- Main pivot pin of a lifting boom.
- Datum: outer face of the boom's left plate, measured inward along the axis.
- Boom plates: 15 mm thick with 40 mm bores, outer faces 170 mm apart. Welding may add up to 5 mm. The pin stays still in them.
- Mast: two bronze bushes, 40 mm bore and 15 mm long, centred at 27 and 143 mm. They turn on the pin through 80°.
- A grease chamber between the bushes runs from 35 to 135 mm. Grease must go in from the left end.
- Two M8 threads in the left plate, 42 mm apart on a line 25 mm off the axis, are free for securing the pin.
- Load: 80 kN at the cylinder's pressure limit, shared by both sides.
- Wet sites, with grit. 150 a year.

Each side puts 40 kN on the pin, with about 20 mm between the middles of plate and bush. That is 0.8 kN·m, and 800,000/6,283 = 127 MPa in a 40 mm shaft. 42CrMo4 carries it easily, and its surface can be induction hardened against grit. The pin is turned, hardened, ground to 39.94 mm and zinc plated, then baked at once at 190 °C for 8 hours, so that hydrogen from the plating doesn't crack the hard skin.

A slot 6.4 mm wide and 6 mm deep, just outside the left plate, takes a 6 mm keeper screwed to the two M8 threads. The keeper stops the pin from turning and from sliding out, so the right end needs no retainer. There the full diameter runs 5 mm past the nominal width, for the weld tolerance, and a taper helps it in.

A nipple thread in the left end leads to a 7 mm bore and a 4 mm cross hole, 56 mm inside the datum, in the grease chamber.

CAD program (build123d, mm):

```python
"""Boom pin. A pin with a slot for its keeper plate.

z = 0 is the outer face of the boom's left plate; z points outward, so places inward of it are negative.
"""

from math import atan2, cos, degrees, dist, hypot, radians, sin, tan
from build123d import *

PLAY = 0.06
SPINE_X = 60
LUG_T = 10
LUG_GAP = 62
OUTER = (120, 160)
DOUBLER_T = 10
HEEL_T = 15
HEEL_X = OUTER[0] / 2 + DOUBLER_T
SMALL_BUSH = (30, 36, 20)
END_PLAY = 0.5
KEEPER = (64, 22, 6)
KEEPER_DEPTH = 6
NOSE_X = 55
NOSE_PLATE_T = 12
NOSE_OUT = NOSE_X + NOSE_PLATE_T
LINK_T = SMALL_BUSH[2]
ROCKER_T = 12
CRANK_T = 35
LINK_X = CRANK_T / 2 + END_PLAY
ROCKER_X = LINK_X + LINK_T + END_PLAY
HEAD_T = 15
END_X = 115
CARRIAGE_H = 93
KEPT_PINS = {"Boom pin": (40, 2 * (HEEL_X + HEEL_T)), "Lift pin": (40, 2 * HEEL_X),
             "Rocker pin": (30, 2 * NOSE_OUT), "Swivel pin": (40, 2 * (CARRIAGE_H + HEAD_T)),
             "Shift rod": (40, 2 * (END_X + HEAD_T))}
HEADED_PINS = {"Base pin": (40, 2 * SPINE_X), "Rear reach pin": (25, 2 * (HEEL_X + HEEL_T)),
               "Front reach pin": (25, 2 * NOSE_OUT), "Rod pin": (30, 2 * (ROCKER_X + ROCKER_T)),
               "Crank pin": (30, 2 * (LINK_X + LINK_T)), "Hinge pin": (20, LUG_GAP + 2 * LUG_T)}
CENTRE_DEPTH = 4
PIN_SPARE = {"Boom pin": 5, "Lift pin": 5, "Base pin": 5, "Rear reach pin": 5, "Front reach pin": 5, "Rod pin": 2, "Crank pin": 2, "Hinge pin": 2}
X, Y, Z = Vector(1, 0, 0), Vector(0, 1, 0), Vector(0, 0, 1)
UP = (Align.CENTER, Align.CENTER, Align.MIN)


def polar(r, angle, about=(0, 0)):
    return about[0] + r * cos(radians(angle)), about[1] + r * sin(radians(angle))


def heading(a, b):
    return degrees(atan2(b[1] - a[1], b[0] - a[0]))


def closed(arcs, plane=Plane.XY):
    """A face from (start, middle, end) arcs and (point,) corners, joined by straight lines."""
    with BuildSketch(plane) as sketch:
        with BuildLine():
            for arc, following in zip(arcs, arcs[1:] + arcs[:1]):
                if len(arc) == 3:
                    ThreePointArc(*arc)
                if dist(arc[-1], following[0]) > 1e-6:
                    Line(arc[-1], following[0])
        make_face()
    return sketch.sketch


def outline(corners, plane=Plane.XY):
    """A polygon of (x, y) corners; (x, y, r) rounds that corner."""
    arcs = []
    for before, corner, after in zip(corners[-1:] + corners, corners, corners[1:] + corners[:1]):
        if len(corner) == 2 or not corner[2]:
            arcs.append([corner[:2]])
            continue
        a, b, r = heading(corner, before), heading(corner, after), corner[2]
        half = ((b - a + 180) % 360 - 180) / 2
        run = r / tan(radians(abs(half)))
        arcs.append([polar(run, a, corner), polar(hypot(run, r) - r, a + half, corner), polar(run, b, corner)])
    return closed(arcs, plane)


def rectangle(w, h, r=0, at=(0, 0), plane=Plane.XY):
    return outline([(at[0] + i * w / 2, at[1] + j * h / 2, r) for i, j in ((-1, -1), (1, -1), (1, 1), (-1, 1))], plane)


def aim(point, way, across=None):
    """The place whose Z points that way."""
    way = Vector(way).normalized()
    return Plane(origin=point, x_dir=across or (Y if abs(way.X) > 0.9 else X - way * way.X), z_dir=way).location


def peg(d, length, point=(0, 0, 0), way=Z, mode=Mode.ADD):
    with Locations(aim(point, way)):
        Cylinder(d / 2, length, align=UP, mode=mode)


def socket(d, depth, point=(0, 0, 0), way=Z):
    peg(d, depth, point, way, Mode.SUBTRACT)


def block(w, l, h, point=(0, 0, 0), r=0, mode=Mode.ADD):
    extrude(rectangle(w, l, r, point[:2], Plane.XY.offset(point[2])), h, dir=Z, mode=mode)


def spin(profile, mode=Mode.ADD):
    """Revolves (radius, z) corners about Z."""
    revolve(outline(profile, Plane.XZ), Axis.Z, mode=mode)


def centre_hole(z, way=1):
    spin([(0, z), (CENTRE_DEPTH * tan(radians(30)), z), (0, z + way * CENTRE_DEPTH)], Mode.SUBTRACT)


NIPPLE_DEPTH, GREASE_D, KEEPER_END = 10, 7, KEEPER[2] + 8


def pin_size(name):
    """A pin's diameter, and the length of its full diameter inward of the keeper, with the spare for welding."""
    d, width = {**KEPT_PINS, **HEADED_PINS}[name]
    return d, width + PIN_SPARE.get(name, 0)


def kept_profile(name):
    d, width = pin_size(name)
    r = (d - PLAY) / 2
    return [(0, -width - 3), (r - 1, -width - 3), (r, -width), (r, KEEPER_END - 1), (r - 1, KEEPER_END), (0, KEEPER_END)]


def grease_holes(top, depths):
    """A tapped mouth for the nipple, a drilled way down the axis, and a cross hole at each depth."""
    end = top - depths[-1] - 4
    spin([(0, top), (4, top), (4, top - NIPPLE_DEPTH), (GREASE_D / 2, top - NIPPLE_DEPTH), (GREASE_D / 2, end), (0, end - GREASE_D * 0.18)], Mode.SUBTRACT)
    for depth in depths:
        socket(4, 30, (0, 0, top - depth), -X)


GREASE_DEPTH = {**dict.fromkeys(("Boom pin", "Lift pin", "Rocker pin", "Swivel pin", "Tilt pin"), (70,)),
                "Rod pin": (26, 54, 78), "Crank pin": (16, 68), "Trunnion pin": (34,)}
name = "Boom pin"

with BuildPart() as p:
    spin(profile := kept_profile(name))
    centre_hole(profile[0][1])
    block(20, 50, KEEPER[2] + 0.4, (KEPT_PINS[name][0] / 2 - KEEPER_DEPTH + 10 - 0.1, 0, -0.2), mode=Mode.SUBTRACT)
    if name in GREASE_DEPTH:
        grease_holes(KEEPER_END, GREASE_DEPTH[name])

result = p.part
```
